The first turning link of a small robot arm, 300 a year, joins the vertical waist axis to the shoulder axis, which lies across it at x = 100, z = 158 mm from the top of the fixed waist ring. Below, the waist reducer's output ends at z = 12 with a 64 mm spigot and eight M5 threads on 51 mm, and a harness rises through a 25.5 mm tube; at the shoulder axis an arm barrel 114 mm across and 106 wide swings from 160° forward to 65° back, carried on one side by an 86 mm reducer with a 103 mm flange seated at y = 62, on the other by a journal with a 73 mm spigot seated at y = −62. The link also houses that reducer's belt motor, 60 mm square and 114 long, and a 14 mm stop pin at radius 78 behind the waist; each axis gives 127 N m, and a fixed box behind starts at radius 114 and rises to z = 70. The waist turns 170° each way.

Twelve M4 screws on 95 mm hold the reducer's flange, four on 81 mm the journal, and four M3 on 34 mm the tube; a 4 mm dowel on its screw circle clocks each reducer. Swinging back, the arm lands on two urethane pads, each held to the sloping back of a cheek by two M3 screws 13 mm apart. A clamp on the right cheek holds the harness by two M4 screws 46 mm apart, and 4 mm pins through the link set both axes to zero.

The link is a fork on a hollow body. Its cheeks stand 110 mm apart, 2 mm clear of the arm's barrel on each side, and are 7 mm thick at the bearing seats. Raised rims out to y = ±72 stiffen them and give the covers a flat seat.

The motor lies across the body at x = 2, z = 84. It starts at the left seat and ends at y = −52, so its body stays between the two rims. Its shaft and pulley stand out to y = 87, under the left cover.

The floor under the waist reducer's screws is 6 mm thick. A boss on the back, 45 mm long, grips the stop pin; it ends at radius 95, 19 mm short of the fixed box. The cheeks reach further out, but pass more than 20 mm above the box. An opening in the top, for a screwed lid, gives access to the waist screws while the motor is out; once fitted, the motor lies over all eight.

Such a hollow shape suits sand casting in A356, with body walls of 4 to 6 mm and draft to both sides of the middle. It is milled from four sides, drilled and tapped from the back too for the stop pin's set screw, and at 27° to the vertical for the pads' screws, and then painted.

The model, in CadQuery:

```python
"""Shoulder. The waist axis is z, and z = 0 is the top of the waist ring.
J1 is the waist axis, J2 the shoulder axis, and J3 to J6 are the arm's further axes."""

import math
import cadquery as cq

PITCH = {3: 0.5, 4: 0.7, 5: 0.8}
TAP_DRILL = {3: 2.5, 4: 3.3, 5: 4.2}
CLEAR = {5: 5.5}
LEAD = 0.5  # lead-in of seats and spigots
STOCK = 1.5  # machining stock on the castings
DRAFT, POCKET_DRAFT = 0.02, 0.035  # per mm of depth
J2_X = 100
J2_Z = 158


class SIZE_25:
    od = 86
    out_d, out_bc, out_n, out_m = 64, 51, 8, 5
    pin = 4
    flange, flange_bc, flange_n, flange_m = 103, 95, 12, 4


OUT_PILOT = 2


class MOTOR_400:
    square = 60
    ear, ear_w, slot_m = 38, 20, 5
    land = (0, 0, 40)


TENSION = 1.5  # a motor plate slides so far each way


class STOP_PIN:
    d, flat = 14, 6
    screw_z, screw = 70, 6


class J1_TUBE:
    d, bc = 25.5, 34


ZERO_PIN = 4  # with J1, J2 or J3 at 0 a pin of this size drops through a reamed hole in one link into one in the next
WALL = 5


class RING:
    stop_r = 78
    zero = (-42, -60)


BODY_Y = 53
CHEEK_Y = 55
SEAT_Y = 62
RIM_Y = 72
TRAY_WALL = 4


class JOURNAL:
    pilot, flange, bc, n = 73, 88, 81, 4


class CLAMP:
    w, pitch, l, y = 10, 46, 56, 69


J2_R, LOBE_R = 57, 52


class SHOULDER:
    bottom, floor, top = 10, 18, 122
    back, front = -68, 62
    motor = (2, 84)
    boss = (-94, 16, 35, 80)
    lug = (8, 20)
    lid, lid_x, lid_screws = (92, 92), -13, (80, 80)
    hatch = (62, 68)
    clamp = (46, 117, 37)


class SHOULDER_RIB:
    y, w, x, top = 40, 10, 64, 50


SHOULDER_TAP = (-58, 26)
SHOULDER_CHEEK = [(*SHOULDER.motor, LOBE_R), (90, 63, -30), (J2_X, J2_Z, J2_R), (9, 180, -30)]
SHOULDER_SCREWS = [(-45, 90), (30, 46), (82.5, 97), (36, 158)]  # x, z


class PAD:
    y = 63.5
    screws, screw_y = (26, 39), 59


def facing(origin, way, across):
    return cq.Location(cq.Plane(origin=origin, xDir=across, normal=way))


def up(z, x=0, y=0):
    return cq.Location((x, y, z))


def down(z, x=0, y=0):
    return facing((x, y, z), (0, 0, -1), (1, 0, 0))


def left(y, x=0, z=0):
    return facing((x, y, z), (0, 1, 0), (1, 0, 0))


def right(y, x=0, z=0):
    return facing((x, -y, z), (0, -1, 0), (1, 0, 0))


def front(x, y=0, z=0):
    return facing((x, y, z), (1, 0, 0), (0, 1, 0))


def back(x, y=0, z=0):
    return facing((x, y, z), (-1, 0, 0), (0, 1, 0))


def turn(angle):
    return cq.Location((0, 0, 0), (0, 0, 1), angle)


def polar(r, angle):
    return r * math.cos(math.radians(angle)), r * math.sin(math.radians(angle))


def circle_of(face, bc, n, start=None):
    """n places on a bolt circle of that face; the first stands half a step round unless start says where."""
    return [face * up(0, *polar(bc / 2, (180 / n if start is None else start) + k * 360 / n)) for k in range(n)]


def corners_of(face, length, width):
    return [face * up(0, x * length / 2, y * width / 2) for x in (-1, 1) for y in (-1, 1)]


def pair_of(face, pitch):
    return [face * up(0, 0, y * pitch / 2) for y in (-1, 1)]


def box_outline(x0, x1, z0, z1, r):
    return [(x0 + r, z0 + r, r), (x1 - r, z0 + r, r), (x1 - r, z1 - r, r), (x0 + r, z1 - r, r)]


def centred(length, width, r, x=0, z=0):
    return box_outline(x - length / 2, x + length / 2, z - width / 2, z + width / 2, r)


def tangent(first, second):
    """The ends of the straight by which an outline runs from one circle to the next."""
    (a, ra), (b, rb) = ((cq.Vector(x, y, 0), r) for x, y, r in (first, second))
    angle = math.atan2((b - a).y, (b - a).x) - math.acos((ra - rb) / (b - a).Length)
    out = cq.Vector(math.cos(angle), math.sin(angle), 0)
    return a + out * ra, b + out * rb


def outline(circles, inset=0):
    """The outline of circles and their common tangents."""
    rounds = [(x, y, r - inset) for x, y, r in circles]
    if len(rounds) == 1:
        x, y, r = rounds[0]
        return cq.Wire.makeCircle(r, cq.Vector(x, y, 0), cq.Vector(0, 0, 1))
    lines = [tangent(a, b) for a, b in zip(rounds, rounds[1:] + rounds[:1])]
    edges = []
    for (p, q), (start, _) in zip(lines, lines[1:] + lines[:1]):
        edges += [cq.Edge.makeLine(p, q), cq.Edge.makeTangentArc(q, q - p, start)]
    return cq.Wire.assembleEdges(edges)


def prism(circles, rows, across=True, edge=0):
    """An outline lofted through rows of (height, inset): along y if across, else along z. edge rounds both ends in y."""
    wires = [outline(circles, inset).moved(right(-h) if across else up(h)) for h, inset in rows]
    body = cq.Workplane(obj=cq.Solid.makeLoft(wires, True))
    return body.edges("<Y or >Y").fillet(edge) if edge else body


def drafted(circles, half, edge=0):
    """A body that leaves the sand to both sides of y = 0."""
    return prism(circles, [(-half, 0), (0, -half * DRAFT), (half, 0)], edge=edge)


def turned(points):
    """A body of revolution about z, from its half section of (radius, z)."""
    return cq.Workplane("XZ").polyline(points).close().revolve(360, (0, 0, 0), (0, 1, 0))


def place(tool, places):
    return cq.Workplane().newObject([tool.val().moved(p) for p in places])


def bore(places, d, depth, lead=0):
    """Flat-bottomed holes into the faces at those places."""
    mouth = [(d / 2, -lead), (d / 2 + lead, 0)] if lead else [(d / 2, 0)]
    return place(turned([(0, -depth), (d / 2, -depth), *mouth, (0, 0)]), places)


def tap(places, m, depth):
    """Blind tapped holes, drilled two and a half pitches deeper than the thread."""
    r, end = TAP_DRILL[m] / 2, depth + 2.5 * PITCH[m]
    return place(turned([(0, -end - r * math.tan(math.radians(20))), (r, -end), (r, -depth), (m / 2, -depth), (m / 2, 0), (0, 0)]), places)


def thread(places, m, depth):
    """Holes that are tapped right through a wall."""
    return bore(places, m, depth)


def ream(places, d, depth):
    """Reamed holes for pins."""
    return bore(places, d, depth)


def face_off(places, circles, height):
    """What is milled away over those faces inside the outline."""
    return place(cq.Workplane(obj=outline(circles)).toPending().extrude(height), places)


def spot(face, d, height=2 * STOCK):
    return bore([face * up(height)], d, height)


J1_OUTPUT = down(SHOULDER.bottom + OUT_PILOT)
J2_SEAT = left(SEAT_Y, J2_X, J2_Z)
J2_MOTOR = left(SEAT_Y, *SHOULDER.motor)
FLOOR = 6  # the thickness under the output screws
LID_AT = up(SHOULDER.top, SHOULDER.lid_x)
SHOULDER_CLAMP = right(CLAMP.y, *SHOULDER.clamp[:2]) * turn(SHOULDER.clamp[2])
J2_JOURNAL = right(SEAT_Y, J2_X, J2_Z) * turn(SHOULDER.clamp[2])
ZERO_AT = up(0, 0, JOURNAL.bc / 2)


def pad_seat(side):
    """On the drafted back of a shoulder's cheek, with x down its slope."""
    hollow, lobe = ((x, z, r + (RIM_Y + STOCK - PAD.y) * DRAFT) for x, z, r in (SHOULDER_CHEEK[-1], SHOULDER_CHEEK[0]))
    start, end = (cq.Vector(p.x, side * PAD.y, p.y) for p in tangent(hollow, lobe))
    slope = (end - start).normalized()
    return facing(start, (slope.z, side * DRAFT, -slope.x), slope)


PAD_SCREWS = [pad_seat(side) * up(0, x, side * (PAD.y - PAD.screw_y)) for side in (-1, 1) for x in PAD.screws]


def clamp_pad(at):
    """The raised pad on which a harness clamp sits."""
    return place(prism(centred(CLAMP.w + 2, CLAMP.l + 2, 3), [(SEAT_Y - CLAMP.y, -0.4), (STOCK, 0)], across=False), [at])


def trays(circles, screws, floor, rim, wall, boss):
    """The drafted pockets in both cheeks, less the bosses for the covers' screws."""
    top = rim + 2 * STOCK
    slope = (top - floor) * POCKET_DRAFT
    bosses = turned([(0, -1), (boss + slope, -1), (boss, top - floor + 3), (0, top - floor + 3)])
    return (
        prism(circles, [(floor, wall + slope), (top + 2, wall)], edge=1.5)
        .cut(place(bosses, [left(floor, x, z) for x, z in screws]))
        .mirror("XZ", union=True)
    )


def window(circles, y0, y1):
    """A core through a floor at y0, with its print out to y1."""
    return prism(circles, [(y0, 0), (y1, abs(y1 - y0) * POCKET_DRAFT)])


def round_window(x, z, d, y0, y1):
    return window([(x, z, d / 2 - STOCK)], y0, y1)


def motor_window(motor, x, z):
    return centred(motor.square + 6, motor.square + 6, 5, x, z)


PRINT_Y = RIM_Y + 12
SHOULDER_TAPS = [side(BODY_Y, *SHOULDER_TAP) for side in (left, right)]  # for the user's cable ties


def shoulder_outside():
    s = SHOULDER
    (boss_x, boss_half, *boss_z), (lug_x, lug_y), (lug_r, lug_top) = s.boss, RING.zero, s.lug
    return (
        drafted(SHOULDER_CHEEK, RIM_Y + STOCK)
        .union(drafted(box_outline(s.back, s.front + 8, s.bottom - STOCK, s.top + 10, 8), BODY_Y, edge=3))
        .union(drafted(box_outline(boss_x, s.back + 6, *boss_z, 5), boss_half, edge=2))
        .union(prism(box_outline(lug_x - lug_r, lug_x + lug_r, s.bottom - 1, lug_top, 3), [(1 - BODY_Y, -0.4), (lug_y - lug_r, 0)]))
        .cut(trays(SHOULDER_CHEEK, SHOULDER_SCREWS, SEAT_Y + STOCK, RIM_Y, TRAY_WALL, 4.5))
        .union(clamp_pad(SHOULDER_CLAMP))
    )


def shoulder_core():
    s, (x, z) = SHOULDER, SHOULDER.motor
    top, far, high = s.top + 5, J2_X + J2_R + 18, J2_Z + J2_R + 18
    fork = [(s.back - 10, top + 6, 6), (s.front - 42, top - 22, -22), (s.front - 14, top - 36, -14), (s.front + 6, s.bottom - 8, 6),
            (far - 20, s.bottom + 6, 20), (far - 20, high - 20, 20), (s.back + 4, high - 20, 20)]
    room = [(s.back + WALL + 4, s.floor + STOCK + 5, 5), (s.front - WALL - 6, s.floor + STOCK + 5, 5), (s.front - 15, top - 38, 9), (s.front - 34, s.top - 14, 8), (s.back + WALL + 4, s.top - 11, 5)]
    rib = prism([(0, s.bottom + 10, SHOULDER_RIB.w / 2), (0, SHOULDER_RIB.top, SHOULDER_RIB.w / 2)], [(-5, -1), (0, 0)], across=False)
    tap_boss = turned([(0, -11), (7, -11), (8, 0), (0, 0)]).edges("<Z").fillet(2)
    return (
        drafted(fork, CHEEK_Y)
        .cut(place(rib, [front(SHOULDER_RIB.x, side * SHOULDER_RIB.y) for side in (-1, 1)]))
        .union(prism(room, [(WALL - BODY_Y, 0), (BODY_Y - WALL, 0)], edge=3))
        .cut(place(tap_boss, SHOULDER_TAPS))
        .union(prism(centred(*s.hatch, 8), [(s.top - 15, 0), (s.top + 10, 0)], across=False))
        .union(window(motor_window(MOTOR_400, x, z), BODY_Y - 12, PRINT_Y))
        .union(window([(x, z - 27, 19), (x + 15, z + 15, 16), (x - 15, z + 15, 16)], 12 - BODY_Y, -PRINT_Y))
        .union(round_window(J2_X, J2_Z, SIZE_25.od + 1, CHEEK_Y - 2, PRINT_Y))
        .union(round_window(J2_X, J2_Z, JOURNAL.pilot, 2 - CHEEK_Y, -PRINT_Y))
    )


s, (boss_x, _, boss_low, boss_top) = SHOULDER, SHOULDER.boss
shoulder = shoulder_outside().cut(shoulder_core())

# Both rims, faced, with the threads for the covers, and the bottom
shoulder = (
    shoulder
    .cut(face_off([left(RIM_Y), right(RIM_Y)], centred(800, 800, 1), 2 * STOCK))
    .cut(tap([side(RIM_Y, x, z) for side in (left, right) for x, z in SHOULDER_SCREWS], 4, 9))
    .cut(face_off([down(s.bottom)], centred(200, 200, 1), 3 * STOCK))
)

# Pilot, dowel and screw holes for J1's output, and the seat of its tube
shoulder = (
    shoulder
    .cut(bore(circle_of(J1_OUTPUT, SIZE_25.out_bc, SIZE_25.out_n), CLEAR[SIZE_25.out_m], FLOOR))
    .cut(bore([down(s.bottom)], SIZE_25.out_d, OUT_PILOT, LEAD))
    .cut(ream([J1_OUTPUT * up(0, SIZE_25.out_bc / 2)], SIZE_25.pin, FLOOR))
    .cut(spot(up(s.floor), SIZE_25.out_bc + 11))
    .cut(bore([J1_OUTPUT], J1_TUBE.d + 0.5, FLOOR, 0.3))
    .cut(thread(circle_of(J1_OUTPUT, J1_TUBE.bc, 4, 0), 3, FLOOR + STOCK))
)

# Stop pin, zero pin, pads, cable ties and lid
shoulder = (
    shoulder
    .cut(bore([down(boss_low - 1, -RING.stop_r)], STOP_PIN.d, boss_top - boss_low + 2))
    .cut(thread([back(boss_x - 1, 0, STOP_PIN.screw_z)], STOP_PIN.screw, -boss_x - RING.stop_r - STOP_PIN.flat + 1.5))
    .cut(ream([down(s.bottom, *RING.zero)], ZERO_PIN, s.lug[1] + 0.7 - s.bottom))
    .cut(tap(PAD_SCREWS, 3, 7))
    .cut(tap(SHOULDER_TAPS, 4, 6))
    .cut(face_off([LID_AT], centred(s.lid[0] + 1, s.lid[1] + 1, 9.6), 5 * STOCK))
    .cut(thread(corners_of(LID_AT, *s.lid_screws), 4, 8))
)

# The seats of J2's cartridge and journal in the floors of the cheeks
shoulder = (
    shoulder
    .cut(spot(J2_SEAT, SIZE_25.flange + 1, RIM_Y - SEAT_Y))
    .cut(bore([J2_SEAT], SIZE_25.od + 1, SEAT_Y - CHEEK_Y, LEAD))
    .cut(thread(circle_of(J2_SEAT, SIZE_25.flange_bc, SIZE_25.flange_n), SIZE_25.flange_m, SEAT_Y - CHEEK_Y))
    .cut(ream([J2_SEAT * up(0, SIZE_25.flange_bc / 2)], SIZE_25.pin, SEAT_Y - CHEEK_Y))
    .cut(spot(J2_JOURNAL, JOURNAL.flange + 1, RIM_Y - SEAT_Y))
    .cut(bore([J2_JOURNAL], JOURNAL.pilot, SEAT_Y - CHEEK_Y, LEAD))
    .cut(thread(circle_of(J2_JOURNAL, JOURNAL.bc, JOURNAL.n), 4, SEAT_Y - CHEEK_Y))
    .cut(ream([J2_JOURNAL * ZERO_AT], ZERO_PIN, SEAT_Y - CHEEK_Y))
)

# The seats of J2's motor plate and of the harness clamp
land_x, land_y, land_r = MOTOR_400.land
shoulder = (
    shoulder
    .cut(face_off([J2_MOTOR], [(land_x, land_y, land_r + TENSION + 0.5)], 2 * STOCK))
    .cut(face_off([J2_MOTOR], centred(MOTOR_400.ear_w + 2 * TENSION + 1, 2 * MOTOR_400.ear + 17, 5), 2 * STOCK))
    .cut(tap(pair_of(J2_MOTOR, 2 * MOTOR_400.ear), MOTOR_400.slot_m, 12))
    .cut(face_off([SHOULDER_CLAMP], centred(CLAMP.w + 8, CLAMP.l + 8, 5), 2 * STOCK))
    .cut(tap(pair_of(SHOULDER_CLAMP, CLAMP.pitch), 4, 8))
)

result = shoulder
```
